Needed: the moving shutter of an optical angle sensor, 6,000 a year. It turns with a scanner's shaft and shades four photocells. Datum: the step on the shaft where it seats, z rearward; x is the line between the paired cells at mid travel.

- Shaft tip: Ø1.4, 1.2 long, with a flat 0.3 from the axis, facing 30° from x.
- Cells: 0.45 in front of the datum, between radii 2.2 and 3.8. On each side, +x and −x, two cells meet on the x line and spread 40° either way.
- Lamp: infrared, 875 nm, on the axis, 2.75 behind the datum.
- Chamber: Ø10.
- The signal must change evenly over ±15°, with the zero up to 4.5° out.
- Speeds reach 20,000 degrees a second, so it must be light and mustn't flutter or slip.

The shutter has to be opaque, light and the same every time, which suits a small moulding in black PA6. The black must be carbon black, as many dyed blacks let the lamp's infrared through.

Each of its two blades is 40 degrees wide. At mid travel a blade covers half of both cells on its side, and as it turns one gains light while the other loses it. That holds for 20 degrees each way, and the worst case is 15 + 4.5 = 19.5. The blades reach 4 mm, just past the cells, and clear the chamber by 1 mm.

They're 0.6 mm thick, to save inertia at the tips. A rib on the rear of each slopes from the tip up to the hub and stiffens it where bending is greatest.

The hub is Ø2.7 and 1.2 high. Its shadow reaches about 1.35 × 3.2 / 1.55 = 2.8 mm out and falls on all the cells alike, so it costs light but not angle.

The D-shaped bore is 0.04 mm under the shaft, a press fit, and its flat fixes the angle.

The part in CadQuery (millimetres):

```python
"""Vane. Two ribbed blades along x. Its D hole is pressed onto the shaft's flat, down to the shoulder, and locked with a drop of adhesive."""

import math
import cadquery as cq

LEAD_IN, BREAK = 0.3, 0.1
LEAD_ANGLE = 30
STOP_ANGLE = LEAD_ANGLE + 90
TIP_D, TIP_FLAT = 1.4, 0.3  # the flat's distance from the axis
VANE_R = 4
VANE_ANGLE = 40
VANE_T = 0.6
HUB_D = 2.7
HUB_H = 1.2
VANE_PRESS = 0.04
CELL_ANGLE = 90


def polar(radius, angle):
    return radius * math.cos(math.radians(angle)), radius * math.sin(math.radians(angle))


# While the vane is pressed on, the far (front) end of the scanner's shaft is supported, so that the bearings take none of the force.
# Nothing is set: keys and dowels bring the sensor's zero within 2 degrees of mid travel (4.5 at worst); the amplifier's offset trimmer does the rest.
blade = (
    cq.Workplane("XY")
    .lineTo(*polar(VANE_R, -VANE_ANGLE / 2))
    .threePointArc((VANE_R, 0), polar(VANE_R, VANE_ANGLE / 2))
    .close()
    .extrude(VANE_T)
)

root, tip = HUB_D / 2 - BREAK, VANE_R - LEAD_IN
rib = (
    cq.Workplane("XZ")
    .polyline([(-tip, VANE_T), (tip, VANE_T), (root, HUB_H), (-root, HUB_H)])
    .close()
    .extrude(VANE_T / 2, both=True)
)

bore_r = (TIP_D - VANE_PRESS) / 2
flat = TIP_FLAT - VANE_PRESS / 2
half_chord = math.sqrt(bore_r**2 - flat**2)
bore = (
    cq.Workplane("XY")
    .moveTo(flat, -half_chord)
    .lineTo(flat, half_chord)
    .threePointArc((-bore_r, 0), (flat, -half_chord))
    .close()
    .extrude(HUB_H)
    .rotate((0, 0, 0), (0, 0, 1), STOP_ANGLE - CELL_ANGLE)
)

vane = (
    cq.Workplane("XY")
    .circle(HUB_D / 2)
    .extrude(HUB_H)
    .union(blade)
    .union(blade.rotate((0, 0, 0), (0, 0, 1), 180))
    .union(rib)
    .cut(bore)
)

result = vane
```
